A robot vacuum's sweeping roller runs at 1,080 rpm, and its free end needs a support that stands still and comes out with the roller by hand: first 7.3 mm outward, which takes the roller's other end off its drive, then downward. A ball bearing of 8 x 16 x 5 mm sits flush in the roller's end. Measured outward from that end, the housing's wall lies from 2.5 to 4.3 mm; its slot is open below, 22.9 mm wide at the mouth and 22.4 mm at the top, which is 11.3 mm above the axis. A removable guard closes the slot 11.5 mm below the axis, and a lug on it stands 5.4 mm out from the roller's end. The end carries about 5 N in a jam, among dust and hair. 100,000 a year.

I give the part two ends: a round spigot for the bearing and a square block for the slot. The block is 22.1 mm wide and 22.7 mm high, so its flat sides keep it from turning, yet once the guard is off it slides outward through the slot with the roller, and then drops out freely. Its outer face stops 0.2 mm short of the guard's lug, which keeps the roller from creeping sideways.

The spigot is 7.9 mm across and 5 mm long, glued into the bearing's inner ring. A shoulder of 10 mm, 0.5 mm high, touches only that ring and holds the block clear of the spinning roller.

With 5 N to carry, ABS is ample, and it moulds cheaply. To keep the walls alike I hollow the block 3 mm deep from outside and bore the spigot to 4.2 mm. All walls but the shoulder, at 2.2 mm, then lie between 1.7 and 1.9 mm, so the bearing seat does not sink. The gate is on the spigot's end.

The model, in FreeCAD:

```python
"""Roller end cap. z runs outward from the roller's end."""

import math

import FreeCAD as App
import Part
from FreeCAD import Vector

DRAFT = 0.6
ROLLER_D = 38
CORE_D = 22
ROLLER_Z = ROLLER_D / 2
TUNNEL_RIM = 7.5


def rect(x0, x1, y0, y1, start, end):
    """A rectangular block, full size at start, narrowing to end by the draft."""
    inset = abs(end - start) * math.tan(math.radians(DRAFT))
    low, high = (0, inset) if end > start else (inset, 0)
    # a wedge narrows along y, so it is made lying down and turned upright
    block = Part.makeWedge(
        x0 + low, min(start, end), -y1 + low, -y1 + high, x0 + high,
        x1 - low, max(start, end), -y0 - low, -y0 - high, x1 - high,
    )
    block.rotate(Vector(0, 0, 0), Vector(1, 0, 0), 90)
    return block


def disc(d, start, end):
    """A round boss or hole, full size at start, narrowing to end by the draft."""
    height = abs(end - start)
    inset = height * math.tan(math.radians(DRAFT))
    direction = Vector(0, 0, 1 if end > start else -1)
    return Part.makeCone(d / 2, d / 2 - inset, height, Vector(0, 0, start), direction)


r, sole = CORE_D / 2, TUNNEL_RIM - ROLLER_Z
cap = rect(-r - 0.05, r + 0.05, sole, r + 0.2, 0.5, 5.2)
cap = cap.cut(rect(1.8 - r, r - 1.8, sole + 1.8, r - 1.6, 5.2, 2.2))
cap = cap.fuse(Part.makeCylinder(10 / 2, 0.5))
cap = cap.fuse(disc(7.9, 0, -5))  # bearing 688
cap = cap.cut(disc(4.2, 2.2, -5))

result = cap.removeSplitter()
Part.show(result)
```
